This piece closes a 90 g quadcopter from below, stands it on the ground and carries its rear arms and front camera. From the centre line and the ground (y aft, z up), the arms turn about vertical axes at x ±20, y 29.5. Their tubes narrow inside from 4.4 mm at z 4.6 to 4.0 mm at z 14.2 and are kept on by 1.7 x 6 screws. Two spring nubs under each arm, at radius 3.7 to 4.65 with tips at z 4.4, must hold it at both ends of a 109.5° swing. The camera tilts on 3 mm pins at y -40.5, z 14.5, with 1 mm rubber rings at x ±11.7; two fingers of the deck above end at z 16.1, over the pins. Inside lie a 20 x 32 mm, 0.9 W radio board centred at y 7 and a 6.5 mm square camera looking down at y 33. The battery bay's walls end at z 12.25 and need support at the tail. Body screws rise at (±17, 41) and (±10, -24). It must survive 1 m falls; 200,000 a year.

Posts, teeth, feet and camera seats all belong to one piece, so I mould it in ABS, opening straight up and down, with walls about 1 mm thick.

Each arm post is 4.2 mm at its foot, 0.2 mm under the tube's bore, and tapers for release. Round it stand 12 teeth, 0.9 mm high. The 109.5° swing is no whole number of 30° pitches, so I place the last gaps just past both stops: the nubs then keep pressing the arm against them.

The camera's rings sit in open-topped saddles of 2.3 mm radius, which squeeze the 1 mm cord to 0.8 mm for friction. The camera is pressed in from above. The saddles have no lip and the squeezed rings push it back up, so only the deck's two fingers, 0.1 mm above the pins, keep it in.

Two ribs reach z 12.25 beside the rear feet, so the battery's weight goes to the ground there in a hard landing. Nine slots, 11 x 1.6 mm, air the radio board. A framed pocket with a 4.2 mm hole holds the lower camera.

The part in FreeCAD (millimetres):

```python
"""Belly cover. Floor, feet and the two cheeks that hold the camera; it carries the rear hinges."""

import math
import FreeCAD as App
import Part
from FreeCAD import Vector

WALL, PLATE = 1.0, 1.1  # arm and belly wall; top shell, floor and deck
DRAFT, ROUND_DRAFT = 0.6, 1.2  # degrees, on flat and on round walls
LARGE = 1.7  # tapping screws
PILOT = {LARGE: 1.35}
CLEAR = {LARGE: 1.8}
HEAD = {LARGE: (3.2, 1.41)}  # across, high
BODY_SCREW_L = 6
REAR = dict(x=20, y=29.5, top=12.5, length=68.5, bearing=23.5, travel=-109.5, teeth=12, hand=1)
CAMERA_AT = (0, -40.5, 14.5)
NOSE_Y, WAIST_Y, TAIL_Y = -64.3, -10.5, 44
DECK_Z, CROWN_Z, SKIRT_Z, BELLY_Z = 28, 46, 6.5, 2.9  # top of the deck, above the roof, rim of the skirt, underside
PLAN = [(13.6, NOSE_Y, 14.2, NOSE_Y + 0.3, 0), (26, -54, 23.7, -55.4, 1.5), (28.8, -37, 26.2, -37.5, 30), (30.8, -22.5, 27.6, -21.6, 2),
        (18.2, -11, 18, -11, 7), (17.9, 20, 17.7, 20, 60), (14.6, TAIL_Y, 14.4, TAIL_Y - 0.2, 1.5)]
CHIN_Y, CHIN_SLOPE = -36, 0.215  # the underside rises from here to the nose
LUG = [(11, 19.8), (25.9, 23.6, 4), (26.2, 33, 10), (21.8, 41.8, 10), (17, 47, 1.5), (11, 47)]
TAIL_SCREW = (17, 41, 4.6)
BELLY_SCREW = (10, -24, 17)
BAY_HALF = 11.55
BAY_FLOOR = 13.25
BAY_RIB = (11.4, 12.6, 33.5)  # the belly's ribs that carry the bay on the rear feet: x from and to, y of their front
CHEEK_X, CHEEK_Y, CHEEK_Z, FORK_HALF, FORK_Y = 15.8, -46, 10.3, 9.9, -32.1
FRONT_FOOT = [(-29.5, CHEEK_Z), (-25.4, 0, 0.8), (-20.3, 0, 0.8), (-19, CHEEK_Z)]  # y, z
REAR_FOOT = (14, 34, 2, 7)  # x, y, width, length
BELLY_BEVEL = 2.8
WIFI = dict(w=20, l=32, t=0.8, y=7, z=5.6)
BOTTOM_CAMERA_Y, BOTTOM_CAMERA_W = 33, 6.5
ARM_HALF = 4.85
CRANK = 2.8
STEP_IN = -51.5
NECK_OUT = -62
NECK_IN = -57
EYE_R = 5.8
SLOT_TOP, SLOT_BOTTOM = -1.1, -8.5
PIVOT_D, PIVOT_FOOT, PIVOT_TOP = 6.3, -7.9, 1.7  # tube through the eye
HINGE_POST_D = 4.2
HINGE_FLOAT = 0.1
TOOTH_H, TOOTH_R, TOOTH_RUN = 0.9, (4.2, 5.2), 0.9  # detent teeth; run of a flank for each mm of height
CAMERA_RING_X = 11.7  # friction rings inside the cheeks
RING_GAP = 0.8
RING_ROOM = 1.15
CAMERA_PIN_D = 3


def tan(degrees):
    return math.tan(math.radians(degrees))


def polar(r, degrees, about=(0, 0)):
    return (about[0] + r * math.cos(math.radians(degrees)), about[1] + r * math.sin(math.radians(degrees)))


def both_sides(half):
    """A symmetric outline from its +x half, listed from nose to tail."""
    return [*half, *[(-p[0], *p[1:]) for p in half[::-1]]]


def on_side(points, side):
    return [(side * p[0], *p[1:]) for p in points]


def pair(x, y, *_):
    return [(x, y), (-x, y)]


def oblong(x0, x1, y0, y1, r=0):
    return [(x0, y0, r), (x1, y0, r), (x1, y1, r), (x0, y1, r)]


def outline(corners, z, inset=0.0):
    """A wire at height z through corners (x, y) or (x, y, radius), drawn inward by inset."""
    if sum(a[0] * b[1] - b[0] * a[1] for a, b in zip(corners, [*corners[1:], corners[0]])) < 0:
        corners = corners[::-1]
    spots, bends = [Vector(c[0], c[1], z) for c in corners], []
    for k, here in enumerate(spots):
        come = (here - spots[k - 1]).normalize()
        go = (spots[(k + 1) % len(spots)] - here).normalize()
        turn = math.atan2(come.cross(go).z, come.dot(go))
        left = Vector(-come.y - go.y, come.x + go.x, 0).normalize()
        here = here + left * (inset / math.cos(turn / 2))
        if len(corners[k]) > 2 and corners[k][2]:
            r = max(corners[k][2] - math.copysign(1, turn) * inset, 0.2)
            run = r * math.tan(abs(turn) / 2)
            bends.append([here - come * run, here + left * math.copysign(r / math.cos(turn / 2) - r, turn), here + go * run])
        else:
            bends.append([here])
    edges = []
    for bend, after in zip(bends, [*bends[1:], bends[0]]):
        if len(bend) > 1:
            edges.append(Part.Arc(*bend).toShape())
        edges.append(Part.LineSegment(bend[-1], after[0]).toShape())
    return Part.Wire(edges)


def block(corners, z0, z1, draft=0.0, inset=0.0):
    """An outline drawn from z0 to z1, narrowing by draft on the way."""
    if draft:
        return Part.makeLoft([outline(corners, z0, inset), outline(corners, z1, inset + abs(z1 - z0) * tan(draft))], True, True)
    return Part.Face(outline(corners, min(z0, z1), inset)).extrude(Vector(0, 0, abs(z1 - z0)))


def across(profile, x0=-60, x1=60, inset=0.0):
    """A side profile (y, z) drawn along x."""
    return block(profile, x0, x1, inset=inset).rotated(Vector(0, 0, 0), Vector(1, 1, 1), 120)


def boss(places, d, z0, z1, draft=ROUND_DRAFT):
    """Round bosses of diameter d at z0, narrowing by draft toward z1."""
    high, way = abs(z1 - z0), Vector(0, 0, math.copysign(1, z1 - z0))
    if draft and high > 3:
        return [Part.makeCone(d / 2, d / 2 - high * tan(draft), high, Vector(x, y, z0), way) for x, y in places]
    return [Part.makeCylinder(d / 2, high, Vector(x, y, z0), way) for x, y in places]


def bore(shape, places, d, z0, z1, draft=0.0):
    """Cut holes of diameter d at their mouth z0."""
    return shape.cut(boss(places, d, z0, z1, draft))


def lead_in(shape, places, d, z, way, size=0.3):
    """Cut a chamfer at the mouth z of holes that run in the direction way."""
    return shape.cut([Part.makeCone(d / 2 + size, d / 2 - 0.1, size + 0.1, Vector(x, y, z), Vector(0, 0, way)) for x, y in places])


def crank_corners(length, r):
    """The crank's outer and inner corner, and where its facets meet a circle r about the hinge."""
    hinge, out = (-length, -CRANK), []
    for corner, way in (((NECK_OUT, ARM_HALF), 1), ((NECK_IN, -ARM_HALF), -1)):
        dx, dy = corner[0] - hinge[0], corner[1] - hinge[1]
        out += [corner, polar(r, math.degrees(math.atan2(dy, dx) + way * math.acos(r / math.hypot(dx, dy))), hinge)]
    return out


def arm_slot(arm, side):
    """The room that an arm's root sweeps in the body; its two jambs are the arm's stops."""
    out, out_eye, inner, inner_eye = crank_corners(arm["length"], EYE_R + 0.3)

    def swung(p, angle):
        x, y = p[0] + arm["length"], arm["hand"] * (p[1] + CRANK)
        r, a = math.hypot(x, y), math.degrees(math.atan2(y, x)) + arm["bearing"] + angle
        return polar(r, a, (arm["x"], arm["y"]))

    far = STEP_IN + 4
    corners = [swung(p, 0) for p in (out_eye, out, (far, ARM_HALF))] + [swung((far + 10, 0), arm["travel"] / 2)]
    corners += [swung(p, arm["travel"]) for p in ((far, -ARM_HALF), inner, inner_eye)]
    low, high = arm["top"] + SLOT_BOTTOM, arm["top"] + SLOT_TOP
    slot = block(on_side(corners, side), low, high, draft=DRAFT, inset=0.02)
    return slot.fuse(boss([(side * arm["x"], arm["y"])], 2 * EYE_R + 0.9, low, high))


def chin(y):
    """Height of the underside of the nose and shoulders."""
    return DECK_Z - PLATE + max(CHIN_Y - y, 0) * CHIN_SLOPE


def below_chin(lift, back):
    """Side profile of all that lies under the chin, raised by lift, as far aft as back."""
    return [(-90, -20), (back, -20), (back, chin(0) + lift), (CHIN_Y, chin(0) + lift), (-90, chin(-90) + lift)]


def plan(z):
    f = (z - DECK_Z) / (CROWN_Z - DECK_Z)
    return [(x0 + (x1 - x0) * f, y0 + (y1 - y0) * f, r) for x0, y0, x1, y1, r in PLAN]


def hinges(arm):
    return pair(arm["x"], arm["y"])


def post_core(arm):
    """Where the pin that cores a hinge post from below begins and ends."""
    return arm["top"] + SLOT_BOTTOM - PLATE, arm["top"] + PIVOT_TOP - BODY_SCREW_L - 1.6


def hinge_seat(shape, arm):
    """Add the post and the ring of teeth under each of two arms. The last gaps lie past both stops, so the nubs press the arm against them.
    A nub is lifted 0.12 at a stop and 0.5 on a tooth, by 7 N a mm: the arm is held with 13 N mm and clicks over at 55."""
    floor, foot, top = arm["top"] + SLOT_BOTTOM, arm["top"] + PIVOT_FOOT - HINGE_FLOAT, arm["top"] + PIVOT_TOP + 0.02
    pitch = 360 / arm["teeth"]
    past = math.copysign(-abs(arm["travel"]) % pitch / 2, arm["travel"])
    shape = shape.fuse(boss(hinges(arm), PIVOT_D, floor - 0.5, foot))
    r = HINGE_POST_D / 2 - (top - foot) * tan(ROUND_DRAFT)
    profile = [(0, foot), (HINGE_POST_D / 2 + 0.25, foot), (HINGE_POST_D / 2, foot + 0.25), (r, top - 0.3), (r - 0.3, top), (0, top), (0, foot)]
    post = Part.Face(Part.makePolygon([Vector(x, 0, z) for x, z in profile])).revolve(Vector(0, 0, 0), Vector(0, 0, 1), 360)
    shape = shape.fuse([post.translated(Vector(x, y, 0)) for x, y in hinges(arm)])
    shape = bore(shape, hinges(arm), PILOT[LARGE], top, top - BODY_SCREW_L - 0.6, ROUND_DRAFT)
    shape = lead_in(shape, hinges(arm), PILOT[LARGE], top, -1, 0.2)
    shape = bore(shape, hinges(arm), 1.8, *post_core(arm), ROUND_DRAFT)
    half = TOOTH_R[0] * math.radians(pitch) / 2 - 0.03
    crest = half - TOOTH_RUN * TOOTH_H
    one = across(both_sides([(half, -0.3), (half, 0), (crest, TOOTH_H)]), *TOOTH_R)
    teeth = []
    for side in (1, -1):
        gap = arm["bearing"] + 90 - past
        start = (gap if side > 0 else 180 - gap) + pitch / 2
        for k in range(arm["teeth"]):
            tooth = one.rotated(Vector(0, 0, 0), Vector(0, 0, 1), start + k * pitch)
            teeth.append(tooth.translated(Vector(side * arm["x"], arm["y"], floor)))
    return shape.fuse(teeth)


def screw_cup(shape, screw, floor):
    """Add sunken seats for two body screws in a floor."""
    return shape.fuse(boss(pair(*screw), HEAD[LARGE][0] + 2.2, screw[2] + 1, floor, -ROUND_DRAFT))


def screw_recess(shape, screw, floor):
    shape = bore(shape, pair(*screw), HEAD[LARGE][0] + 0.3, screw[2], floor, -ROUND_DRAFT)
    return bore(shape, pair(*screw), CLEAR[LARGE], screw[2], screw[2] + 1)


def belly_plan():
    return both_sides([(CHEEK_X, CHEEK_Y, 2), (CHEEK_X + 0.4, -24, 20), (PLAN[4][0] - 0.1, WAIST_Y), *plan(SKIRT_Z)[5:]])


def belly_profile():
    return [(CHEEK_Y - 2, 40), (CHEEK_Y - 0.3, CHEEK_Z, 5), (FRONT_FOOT[0][0], CHEEK_Z), (-26.8, BELLY_Z), (60, BELLY_Z), (60, 40)]


def belly_hull(wall=0.0):
    """The belly as one solid, or what lies wall inside it."""
    levels = [(BELLY_Z - 0.5 + 0.5 * wall, BELLY_BEVEL + 0.4), (SKIRT_Z + 0.5 * wall, 0), (36, -(36 - SKIRT_Z) * tan(DRAFT))]
    body = Part.makeLoft([outline(belly_plan(), z, wall + inset) for z, inset in levels], True, True)
    body = body.common(across(belly_profile(), -30, 30, inset=wall * PLATE))
    return body.cut(block(oblong(-FORK_HALF, FORK_HALF, -60, FORK_Y), 36, 0, draft=-DRAFT, inset=0.1 - wall * 0.95))


def above_belly():
    """All that lies above the belly's rim."""
    above = block(oblong(-60, 60, -90, 90), SKIRT_Z, 60)
    above = above.cut(across(below_chin(0, WAIST_Y)))
    above = above.cut(block(oblong(-BAY_HALF - 1.15, BAY_HALF + 1.15, TAIL_Y - 2, 90), SKIRT_Z, BAY_FLOOR - WALL))
    for side in (1, -1):
        above = above.fuse(block(on_side([(BAY_HALF + 1.5, 20.3), *LUG[1:-1], (BAY_HALF + 1.5, LUG[-1][1])], side),
                                 BELLY_Z + PLATE, SKIRT_Z + 1, inset=-0.15))
        above = above.fuse(block(on_side(oblong(FORK_HALF - 2, FORK_HALF + 2.6, CAMERA_AT[1] - CAMERA_PIN_D / 2 - 0.1,
                                                CAMERA_AT[1] + CAMERA_PIN_D / 2 + 0.1), side), CAMERA_AT[2], 40, draft=-DRAFT))
        above = above.fuse(Part.makeCylinder((CAMERA_PIN_D + 0.2) / 2, 4.4, Vector(side * (FORK_HALF - 1.9), *CAMERA_AT[1:]), Vector(side, 0, 0)))
    above = above.fuse(block(oblong(-6.2, 6.2, FORK_Y - 2, FORK_Y + 3), CAMERA_AT[2] - 1, 40, draft=-DRAFT))
    for side in (1, -1):
        above = above.fuse(arm_slot(REAR, side))
    return above


floor = BELLY_Z + PLATE
mid_wall = belly_hull(WALL / 2)

feet = across(FRONT_FOOT)
feet = feet.common(block(belly_plan(), SKIRT_Z, -1, draft=4))
feet = feet.cut(block(belly_plan(), SKIRT_Z + 0.1, -1, draft=-DRAFT, inset=2.2))
belly = belly_hull().fuse(feet)
belly = belly.cut(belly_hull(WALL))
for side in (1, -1):
    lug = on_side([(BAY_HALF, 19.9), *LUG[1:-1], (BAY_HALF + 1.5, LUG[-1][1]), (BAY_HALF + 1.5, 40), (BAY_HALF, 40)], side)
    belly = belly.fuse(block(lug, BELLY_Z, floor))
    x, y, w, l = REAR_FOOT
    belly = belly.fuse(block(oblong(side * x - w / 2, side * x + w / 2, y - l / 2, y + l / 2, 0.8), BELLY_Z, 0, draft=4))
belly = belly.cut(above_belly())
belly = hinge_seat(belly, REAR)

# saddles: they squeeze the camera's friction rings and shut them in
(_, y, z), pin = CAMERA_AT, CAMERA_PIN_D / 2
for side in (1, -1):
    inner, pocket, outer = (side * (CAMERA_RING_X + dx) for dx in (-0.8, RING_ROOM / 2, RING_ROOM / 2 + WALL))
    saddle = block(oblong(inner, outer, y - pin - RING_GAP - PLATE, y + pin + RING_GAP + PLATE), z + 1.6, CHEEK_Z, draft=-DRAFT)
    for r, end in ((pin + RING_GAP, pocket), (pin + 0.15, outer + side)):
        saddle = saddle.cut(Part.makeCylinder(r, abs(end - inner + side), Vector(inner - side, y, z), Vector(side, 0, 0)))
        mouth = both_sides([(r, z), (r + 0.02, z + 1.1), (r + 0.3, z + 1.7)])
        saddle = saddle.cut(across([(y + dy, at) for dy, at in mouth], inner - side, end))
    belly = belly.fuse(saddle.common(mid_wall))

# screw seats, board pads, camera pocket, vents, locating lips and the ribs under the bay
for screw in (TAIL_SCREW, BELLY_SCREW):
    belly = screw_cup(belly, screw, floor - 0.3)
    belly = screw_recess(belly, screw, BELLY_Z - 0.1)
pads = [(s * (WIFI["w"] / 2 - 2), WIFI["y"] + t * (WIFI["l"] / 2 - 2)) for s in (1, -1) for t in (1, -1)]
belly = belly.fuse(boss(pads, 3, floor - 0.3, WIFI["z"]))
half = BOTTOM_CAMERA_W / 2 + 0.05
pocket = oblong(-half, half, BOTTOM_CAMERA_Y - half, BOTTOM_CAMERA_Y + half)
belly = belly.fuse(block(pocket, floor - 0.3, floor + 2.2, inset=-WALL))
belly = belly.cut(block(pocket, floor, floor + 3))
belly = bore(belly, [(0, BOTTOM_CAMERA_Y)], 4.2, floor, 0)
vents = []
for k in range(9):
    y, r = WIFI["y"] - 3 + 4 * (k - 4), 1.6 / 2
    x = 11 / 2 - r
    a, b = Vector(x, y - r, BELLY_Z), Vector(x, y + r, BELLY_Z)
    c, d = Vector(-x, y + r, BELLY_Z), Vector(-x, y - r, BELLY_Z)
    vent = Part.Wire([
        Part.Arc(a, Vector(x + r, y, BELLY_Z), b).toShape(),
        Part.LineSegment(b, c).toShape(),
        Part.Arc(c, Vector(-x - r, y, BELLY_Z), d).toShape(),
        Part.LineSegment(d, a).toShape(),
    ])
    vents.append(Part.Face(vent).extrude(Vector(0, 0, PLATE)))
belly = belly.cut(vents)
for side in (1, -1):
    lip = block(on_side(oblong(15.9, 17, -4, 12), side), floor - 0.3, SKIRT_Z + 1.3, draft=DRAFT)
    rib = block(on_side(oblong(*BAY_RIB, TAIL_Y), side), floor - 0.3, BAY_FLOOR - WALL, draft=DRAFT)
    belly = belly.fuse([lip.common(mid_wall), rib.common(mid_wall)])

result = belly.removeSplitter()
Part.show(result)
```
